Guests tap a 10 inch screen on top of our delivery robot, and this part holds it up at an angle. Datum: the cap's flat top, above the drive axle; x to the rear.

The screen housing has a flat back, tilted 25 degrees from level with the low edge to the rear. The middle of its four M4 holes (75 across, 35 along the slope) is at x = 119.6, 18.2 mm above the cap. The display's lead comes out there, through a 22 mm hole. A moulding stub stands out 22 mm up the slope from it.

The cap is 3 mm plastic and can be screwed from below at x = 106 and 127, y = ±74. Its lead hole is at x = 112. A hump ends at x = 55, and a loudspeaker grille begins near y = 100.

Someone may lean on the screen's low edge, at x = 218, with 100 N. Make 800 a year.

The stand is a hollow wedge of black ABS with a 3 mm wall, open below, so the screen's lead runs hidden inside. It covers x = 60 to 146 and 172 mm of width, between hump and grille, and is about 46 mm high in front and 6 mm at the rear.

A push of 100 N at the low edge acts 72 mm behind the stand and tries to lift its front. The two front screws, 40 mm from the rear edge, then carry about 73 N each, as the rear two take a share, which thread-forming screws in ABS can hold.

Four bosses hang from the sloping roof down to the cap's level, so the screws clamp solid plastic and none shows.

The roof has four 4.5 mm holes, so long screws go through stand and housing into the display and hold all three together. A 22 mm hole passes the lead, and an 8 mm hole clears the stub, so the housing lies flat. The inside corners under the roof have a 1 mm radius.

CAD program (FreeCAD, mm):

```python
"""Screen stand. Here z counts from the floor, so the cap's flat top lies at z = 888; x is as in the brief."""

import math
import FreeCAD as App
import Part
from FreeCAD import Vector

WALL = 3
LONG_DRAFT = 0.6  # degrees, on the pins that core the bosses' screw holes
CAP_TOP = 888
SCREEN_AT, SCREEN_TILT = (125, 0, 939), 25
SCREEN_T = 32
STAND_FROM, STAND_TO, STAND_HALF, STAND_R = 60, 146, 86, 10
STAND_CORNER_R = 1  # inside; more would make a lump of its acute front corner
SIDES = (-1, 1)  # left, right
SCREEN = App.Placement(Vector(*SCREEN_AT), App.Rotation(Vector(0, 1, 0), SCREEN_TILT))
CLEAR = {2: 2.4, 3: 3.4, 4: 4.5, 5: 5.5, 6: 6.6, 8: 9}  # clearance holes by thread


def pairs(*points):
    """Each point and its mirror image across y = 0."""
    return [(x, side * y) for x, y in points for side in SIDES]


def fours(x, y):
    return pairs((-x, y), (x, y))


BOSS_D = 7.5
PILOT_D = 2.8
PILOT_L = 13
TAPPING_CLEAR = 4
STAND_BOSSES = pairs((106, 74), (127, 74))
VESA_X = 9
VESA_HOLES = [(VESA_X + x, y) for x, y in fours(35 / 2, 75 / 2)]
LEAD_HOLE = 22
SCREEN_GATE, GATE_RELIEF = (VESA_X - LEAD_HOLE, 0), 8  # the stub of the housing's sprue stands in a hole of the stand
STAND_HOLES = ((CLEAR[4], VESA_HOLES), (LEAD_HOLE, [(VESA_X, 0)]), (GATE_RELIEF, [SCREEN_GATE]))


def tan(degrees):
    return math.tan(math.radians(degrees))


def plan(x0, x1, half, r, z):
    """A rectangle from x0 to x1 at height z, symmetric about its x axis, with rounded corners."""
    up = Vector(0, 0, 1)
    return Part.Wire([
        Part.makeLine(Vector(x0 + r, -half, z), Vector(x1 - r, -half, z)),
        Part.makeCircle(r, Vector(x1 - r, -half + r, z), up, 270, 360),
        Part.makeLine(Vector(x1, -half + r, z), Vector(x1, half - r, z)),
        Part.makeCircle(r, Vector(x1 - r, half - r, z), up, 0, 90),
        Part.makeLine(Vector(x1 - r, half, z), Vector(x0 + r, half, z)),
        Part.makeCircle(r, Vector(x0 + r, half - r, z), up, 90, 180),
        Part.makeLine(Vector(x0, half - r, z), Vector(x0, -half + r, z)),
        Part.makeCircle(r, Vector(x0 + r, -half + r, z), up, 180, 270),
    ])


def screw_boss(at, direction, length):
    """A drafted boss that stands from at along direction, and its core pin: the pilot hole at the root, and a clearance step over it."""
    pilot = PILOT_L if length > PILOT_L + 1 else length
    boss = Part.makeCone(BOSS_D / 2, BOSS_D / 2 - length * tan(0.7), length, at, direction)
    pin = Part.makeCone(PILOT_D / 2 - pilot * tan(LONG_DRAFT), PILOT_D / 2, pilot, at, direction)
    if length > pilot:
        step = length - pilot
        pin = pin.fuse(Part.makeCone(TAPPING_CLEAR / 2 - step * tan(LONG_DRAFT), TAPPING_CLEAR / 2, step,
                                     at + direction * pilot, direction))
    return boss, pin


def stand_top(inset=0):
    return SCREEN * App.Placement(Vector(0, 0, -SCREEN_T - inset), App.Rotation())


def below(shape, plane):
    """The part of the shape that lies under the plane."""
    waste = Part.makeBox(400, 400, 200, Vector(-200, -200, 0))
    waste.Placement = plane
    return shape.cut(waste)


def stand_body(inset=0):
    height = 80
    x0, x1, half, r = STAND_FROM + inset, STAND_TO - inset, STAND_HALF - inset, STAND_R - inset
    z, d = CAP_TOP - inset, height * tan(2)
    body = Part.makeLoft([plan(x0, x1, half, r, z), plan(x0 + d, x1 - d, half - d, r - d, z + height)], True, True)
    top = stand_top(inset)
    body = below(body, top).Solids[0]
    if inset:
        normal = top.Rotation.multVec(Vector(0, 0, 1))
        rim = [e for e in body.Edges if all(abs((v.Point - top.Base).dot(normal)) < 1e-4 for v in e.Vertexes)]
        body = body.makeFillet(STAND_CORNER_R, rim)
    return body


drilled = True

stand = stand_body().cut(stand_body(WALL))
down = Vector(0, 0, -1)
bosses, pins = [], []
for x, y in STAND_BOSSES:
    roof = stand_top(WALL).Base.z + (stand_top(WALL).Base.x - x) * tan(SCREEN_TILT)
    boss = screw_boss(Vector(x, y, roof + 2), down, roof + 2 - CAP_TOP)[0]
    bosses.append(below(boss, stand_top(WALL / 2)))
    pins.append(screw_boss(Vector(x, y, roof + 1), down, roof + 1 - CAP_TOP)[1])
stand = stand.multiFuse(bosses).removeSplitter()
for pin in pins:
    stand = stand.cut(pin)
if drilled:  # VESA MIS-C, the display's lead and the housing's gate
    for d, places in STAND_HOLES:
        for x, y in places:
            hole = Part.makeCylinder(d / 2, WALL + 2, Vector(x, y, -WALL - 1))
            hole.Placement = stand_top()
            stand = stand.cut(hole)

result = stand.removeSplitter()
Part.show(result)
```
